Outer cloth of the hip belt of a load-carrying back exoskeleton. Datum: the spine's middle, x along the belt, z up.

- Waists of 800 to 1,000 mm; the two wings overlap in front and close on 50 mm wide tapes.
- A stiffener is sewn to its outside, from x = -245 to 245. It spans z = 20 to 92 near the spine and 28 to 70 at its ends.
- A 5 mm padded lining of the same outline lies inside; edge tape closes both.
- Fastener heads pass through it: four of 9.5 mm at x = ±11, z = 56 and 78; ten of 8.75 mm at x = ±28, z = 34 and 78, and x = ±49, z = 34, 56 and 78.
- Load: up to 870 N downward from the stiffener (294 N carried, 574 N from the leg bands in a deep squat).
- Rain, dust, -20 to 50 °C. 2,000 a year.

Coated nylon cloth, 1.5 mm thick, sheds rain and takes the stitching that brings 870 N in from the stiffener.

The strip is about 1,273 mm long. At a 1,000 mm waist, allowing 30 mm for the lining's thickness, that leaves some 240 mm of overlap to close on. The piece is hot-cut in one length, which also seals the edge against fraying.

Behind the spine it runs from z = 11 to 98, so cloth stands 9 mm below and 6 mm above the stiffener for the edge tape. Beyond 100 mm each side the top edge falls, reaching z = 84 at 250 mm. The wings are then 73 mm high, enough for a 50 mm tape with 11.5 mm to spare above and below. Wing corners are rounded to 12 mm so that the edge tape can follow them.

Fourteen holes of 12 mm clear the fastener heads by at least 1.2 mm all round, so the cloth is never clamped or rubbed by metal.

The part in build123d (millimetres):

```python
"""Belt shell, curled as worn: x runs across the body, y backward and z up, with the spine's middle at x = 0.

Its flat pattern starts at the inner tip: the spine's middle lies at u = 657, and v points down."""

import math
from build123d import *

LEFT, RIGHT = SIDES = (-1, 1)
SLIDE_PLAY = 0.2  # of the spine bar behind the belt; here it only sets the belt's place in y
HIP_SHEET_T = 3
LEVER_Z = 67
HIP_BOLT_PITCH = 22
HIP_BOLTS = [(x * HIP_BOLT_PITCH / 2, LEVER_Z + z * HIP_BOLT_PITCH / 2) for x in SIDES for z in SIDES]
RIVET_SPOTS = [(28, 34), (28, 78), (49, 34), (49, 56), (49, 78)]
BELT_SHELL = 1.5
BELT_STEP = 9.5
HEAD_ROOM_D = 12
BELT_LEFT, BELT_RIGHT, BELT_FRONT = (-90, -89.5, 86), (92, -85.5, 82), (0, -48, 170)
BELT_INNER_TIP = (-68, 13)
BELT_OUTER_TIP = 66
BELT_LOW, BELT_HIGH_BACK, BELT_HIGH_FRONT, BELT_RISE_FROM, BELT_RISE_TO, BELT_END_R = 11, 98, 84, 100, 250, 12


class Course:
    """The way that a strip of cloth lies: flat runs joined by round folds. Its flat pattern has u along it, v across it and h off its face."""

    def __init__(self, start, *steps):
        """start: the plane of the first run. steps: a length, or a fold (angle toward +h, radius, skew of its line)."""
        self.planes, self.folds, self.length = [start], [], 0
        self.then(*steps)

    def then(self, *steps, side=1):
        for step in steps:
            if isinstance(step, tuple):
                self.fold(*step[:2], side * sum(step[2:]))
            else:
                self.length += step
        return self

    def fold(self, angle, radius, skew=0):
        across, width = Vector(1, 0, 0).rotate(Axis.Z, skew), radius * math.radians(abs(angle))
        self.folds.append((Vector(self.length, 0, 0), across, width, math.copysign(radius, angle)))
        end = Vector(self.length, 0, 0) + across * width
        origin = self.point(2 * len(self.folds) - 1, end)
        hinge = Axis((0, 0, 0), across.cross(Vector(0, 0, 1)))
        before = self.planes[-1]
        x, z = (before.from_local_coords(way.rotate(hinge, angle)) - before.origin for way in (Vector(1, 0, 0), Vector(0, 0, 1)))
        self.planes.append(Plane(origin - x * end.X - z.cross(x) * end.Y, x, z))
        self.length += width / across.X

    def begins(self, fold):
        return self.folds[fold][0].X

    def zone(self, p):
        """0 in the first run, 1 in the first fold, 2 in the second run, and so on."""
        for k, (start, across, width, _) in enumerate(self.folds):
            if (past := (p - start).dot(across)) < width:
                return 2 * k + (past > 0)
        return 2 * len(self.folds)

    def point(self, zone, p):
        if zone % 2:
            start, across, _, r = self.folds[zone // 2]
            past, arm = (p - start).dot(across), r - p.Z
            p = Vector(p.X, p.Y, r - arm * math.cos(past / r)) + across * (arm * math.sin(past / r) - past)
        return self.planes[zone // 2].from_local_coords(p)

    def at(self, u, v=0, h=0):
        """The plane that touches the cloth there, with x along it."""
        p = Vector(u, v, h)
        here, ahead, above = (self.point(self.zone(p), p + Vector(step)) for step in ((0, 0, 0), (1e-4, 0, 0), (0, 0, 1)))
        face, along = above - here, (ahead - here).normalized()
        return Plane(here, along - face * along.dot(face), face)

    def parts(self, pattern):
        """The pattern, parted where each fold begins and ends."""
        parts, rest = [], list(pattern.faces())
        for zone, (start, across, width, _) in enumerate(fold for fold in self.folds for _ in range(2)):
            knife = Plane(start + across * width * (zone % 2), z_dir=across)
            halves = [half for face in rest for half in (face.split(knife, Keep.ALL) or [face]) for half in half.faces()]
            parts += [(zone, half) for half in halves if (half.center() - knife.origin).dot(across) < 0]
            rest = [half for half in halves if (half.center() - knife.origin).dot(across) >= 0]
        return parts + [(2 * len(self.folds), face) for face in rest]

    def edge(self, zone, edge, h):
        lift, straight = Vector(0, 0, h), edge.geom_type == GeomType.LINE
        slant = abs((edge % 0).dot(self.folds[zone // 2][1])) if zone % 2 else 0
        spots = lambda n: [self.point(zone, edge @ (k / n) + lift) for k in range(n + 1)]
        if straight and slant < 1e-7:
            return Edge.make_line(*spots(1))
        if straight and slant > 1 - 1e-9 or not zone % 2 and edge.geom_type == GeomType.CIRCLE and not edge.is_closed:
            return Edge.make_three_point_arc(*spots(2))
        if not zone % 2:
            return self.planes[zone // 2].location * Pos(lift) * edge
        return Edge.make_spline(spots(24), parameters=[k / 24 for k in range(25)])

    def skin(self, zone, part, h):
        if not zone % 2:
            return self.planes[zone // 2].location * Pos(0, 0, h) * part
        start, across, width, r = self.folds[zone // 2]
        place, line = self.planes[zone // 2].location, across.cross(Vector(0, 0, 1))
        ruling = Edge.make_line(*(self.point(zone, start - across * abs(r) / 20 + line * end + Vector(0, 0, h)) for end in (-2000, 2000)))
        drum = Face.revolve(ruling, math.degrees(width / abs(r) + 0.1), Axis(start + Vector(0, 0, r), line * r).located(place))
        rim = drum.make_holes([Wire([self.edge(zone, e, h) for e in part.edges()])]).inner_wires()[0]
        return drum.split_by_perimeter(rim, Keep.INSIDE)

    def layer(self, pattern, low, high):
        """The flat pattern as a layer of cloth from h = low to high, laid along the course."""
        parts = self.parts(pattern)
        faces = [self.skin(zone, part, h) for zone, part in parts for h in (low, high)]
        for zone, e in self.borders(parts):
            if zone % 2:
                faces.append(Face.make_surface_from_curves(self.edge(zone, e, low), self.edge(zone, e, high)))
            else:
                faces.append(Face.extrude(self.edge(zone, e, low), self.planes[zone // 2].z_dir * (high - low)))
        return Solid(Shell(faces)).fix()

    def rim(self, pattern, h):
        """The pattern's outline, laid along the course."""
        parts = self.parts(pattern)
        return Wire([self.edge(zone, e, h) for zone, e in self.borders(parts)])

    @staticmethod
    def borders(parts):
        edges = [(zone, e, e @ 0.5) for zone, part in parts for e in part.edges()]
        return [(zone, e) for zone, e, middle in edges if sum((middle - other).length < 1e-4 for _, _, other in edges) == 1]


def tangent(roll, next_roll):
    """Heading and length of the run from one roll (x, z, radius) to the next."""
    x, z, r = (b - a for a, b in zip(roll, next_roll))
    run = math.sqrt(x * x + z * z - r * r)
    return math.degrees(math.atan2(z, x) - math.atan2(r, run)), run


def around(plane, rolls, enter, leave):
    """A course over rolls (x, z, radius) whose axes lie along the plane's y; a negative radius turns the other way.
    enter and leave: (heading from x toward z, length) of the first and the last run."""
    headings, (_, *runs) = zip(enter, *map(tangent, rolls, rolls[1:]), leave)
    x, z, r = rolls[0]
    course = Course(Plane(plane.location * Pos(x, 0, z) * Rot(0, -enter[0], 0) * Pos(-enter[1], 0, -r)), enter[1])
    for (_, _, r), before, after, run in zip(rolls, headings, headings[1:], runs):
        course.then(((after - before) % math.copysign(360, r), abs(r)), run)
    return course


def both_halves(half):
    return half + [(-x, *rest) for x, *rest in reversed(half)]


def inside(roll, by):
    return *roll[:2], roll[2] - by


RIVETS = [(side * x, z) for x, z in RIVET_SPOTS for side in SIDES]
BELT_Y = SLIDE_PLAY - HIP_SHEET_T
BELT_PLAN = Plane((0, BELT_Y, 0), (1, 0, 0), (0, 1, 0))
BELT_FLAT = tangent(inside(BELT_FRONT, BELT_STEP), BELT_RIGHT)[0]
BELT = around(BELT_PLAN, [inside(BELT_LEFT, BELT_STEP), inside(BELT_FRONT, BELT_STEP), BELT_RIGHT, BELT_LEFT, BELT_FRONT],
              BELT_INNER_TIP, (BELT_FLAT, BELT_OUTER_TIP))
BELT_BACK_U = BELT.begins(3) + BELT_LEFT[0]
BELT_OUTLINE = [(0, -BELT_LOW, BELT_END_R), (0, -BELT_HIGH_FRONT, BELT_END_R),
                *((BELT_BACK_U + u, -high, 200) for u, high in both_halves([(-BELT_RISE_TO, BELT_HIGH_FRONT), (-BELT_RISE_FROM, BELT_HIGH_BACK)])),
                (BELT.length, -BELT_HIGH_FRONT, BELT_END_R), (BELT.length, -BELT_LOW, BELT_END_R)]
BELT_HOLES = [(BELT_BACK_U + x, -z, HEAD_ROOM_D) for x, z in HIP_BOLTS + RIVETS]


def outline(corners, holes=()):
    """A polygon whose corners (x, y, radius) are rounded, with round holes (x, y, diameter)."""
    with BuildSketch(mode=Mode.PRIVATE) as sketch:
        with BuildLine():
            FilletPolyline(*(c[:2] for c in corners), radius=[c[2] for c in corners], close=True)
        make_face()
        for x, y, d in holes:
            with Locations((x, y)):
                Circle(d / 2, mode=Mode.SUBTRACT)
    face = sketch.face()
    return face if face.normal_at().Z > 0 else -face


course = BELT
corners = BELT_OUTLINE
layer = (-BELT_SHELL, 0)
holes = BELT_HOLES

with BuildPart() as piece:
    add(course.layer(outline(corners, holes), *layer))

result = piece.part
```
